A 1/10 scale off-road truck has open space between its narrow chassis and the body shell. This part guards it on either side, so that other trucks' bumpers and stones from the side don't get in.

Datum: the line through its two fixing points, on the underside of the chassis deck.
- Two M3 screws from below, 120 mm apart along the truck.
- The deck's edge lies 10 mm outboard of that line, and the deck is flat above the part.
- The shell's side is 64 mm outboard; keep clear of it.
- The part should reach at least 50 mm out and close the gap upward by at least 20 mm over most of its length.
- Load: the truck's weight, 26 N, at the middle of the outer edge, pushing up.
- Grit, wet grass, 0 to 40 °C, repeated knocks.
- 100,000 a year, two per truck.

Knocks matter more than stiffness here, so I take plain PA6, which bends and comes back, and mould it. A solid plate would collect stones and weigh more. I make a flat frame 4 mm thick with a large window, reaching 55 mm out, which leaves 9 mm to the shell.

Pushed up, the frame bears on the deck's edge, so the lever is 55 - 10 = 45 mm. Two end arms, each 8 mm wide, share 26 x 45 = 1170 N mm, which makes about 27 MPa.

Along the outer edge stands a wall 3 mm thick and 23 mm high. Its ends slope down, so nothing hooks on a corner. Everything stands up from the flat frame, and the mould parts at the underside without slides. The piece is symmetrical end to end, so the same moulding, turned round, serves the other side.

The part in OpenSCAD (millimetres):

```openscad
// Side guard.

$fn = 96;

DRAFT = 0.6;
CLEAR = 3.3;
GUARD_SCREWS = 60;
GUARD_T = 4;

eps = 0.01;

reach = 55;
y = GUARD_SCREWS;

plate = [
    [-5, -y - 6], [reach - 14, -y - 6], [reach, 8 - y],
    [reach, y - 8], [reach - 14, y + 6], [-5, y + 6]
];

opening = [
    [5, 2 - y], [reach - 17, 2 - y], [reach - 7, 12 - y],
    [reach - 7, y - 12], [reach - 17, y - 2], [5, y - 2]
];

wall = [
    [reach - 13, -y - 3],
    [reach - 0.5, 9 - y],
    [reach - 0.5, y - 9],
    [reach - 13, y + 3],
    [reach - 15, y + 1],
    [reach - 3.5, y - 10],
    [reach - 3.5, 10 - y],
    [reach - 15, -y - 1]
];

function unit(v) = v / norm(v);

// Points of the corner at b, between a and c, rounded by r and then moved inwards by inset
function corner(a, b, c, r, inset) =
    let (
        u = unit(b - a),
        v = unit(c - b),
        turn = atan2(cross(u, v), u * v),
        miter = [-u.y - v.y, u.x + v.x] / (1 + u * v),
        bend = sign(turn) * r,
        start = atan2(u.y, u.x) - 90,
        steps = ceil($fn * abs(turn) / 360)
    )
    r == 0
        ? [b + inset * miter]
        : [for (i = [0 : steps])
              let (t = start + turn * i / steps)
              b + bend * miter + (bend - inset) * [cos(t), sin(t)]];

// Counterclockwise outline with one radius per corner
function outline(points, radii, inset) =
    let (n = len(points))
    [for (i = [0 : n - 1])
        each corner(points[(i + n - 1) % n], points[i], points[(i + 1) % n], radii[i], inset)];

// Solid from z0 to z1 that has the outline's full size at z = 0 and narrows upwards
module drafted(points, radii, z0, z1) {
    bottom = outline(points, radii, z0 * tan(DRAFT));
    top = outline(points, radii, z1 * tan(DRAFT));
    n = len(bottom);

    polyhedron(
        points = concat(
            [for (p = bottom) [p.x, p.y, z0]],
            [for (p = top) [p.x, p.y, z1]]
        ),
        faces = concat(
            [[for (i = [0 : n - 1]) i]],
            [[for (i = [0 : n - 1]) 2 * n - 1 - i]],
            [for (i = [0 : n - 1])
                let (j = (i + 1) % n)
                [i, i + n, j + n, j]]
        ),
        convexity = 4
    );
}

module guard() {
    difference() {
        union() {
            difference() {
                translate([0, 0, -GUARD_T])
                    drafted(plate, [for (p = plate) 4], 0, GUARD_T);
                mirror([0, 0, 1])
                    drafted(opening, [for (p = opening) 4], -eps, GUARD_T + eps);
            }
            drafted(wall, [0, 6, 6, 0, 0, 4, 4, 0], -eps, 23);
        }

        for (s = [1, -1])
            translate([30, 0, 0])
                rotate([90, 0, 90])
                    linear_extrude(30)
                        polygon([[s * (y + 5), 4], [s * (y - 10), 24], [s * (y + 5), 24]]);

        for (s = [1, -1])
            translate([0, s * y, -GUARD_T - eps])
                cylinder(h = GUARD_T + 2 * eps, r = CLEAR / 2);
    }
}

guard();
```
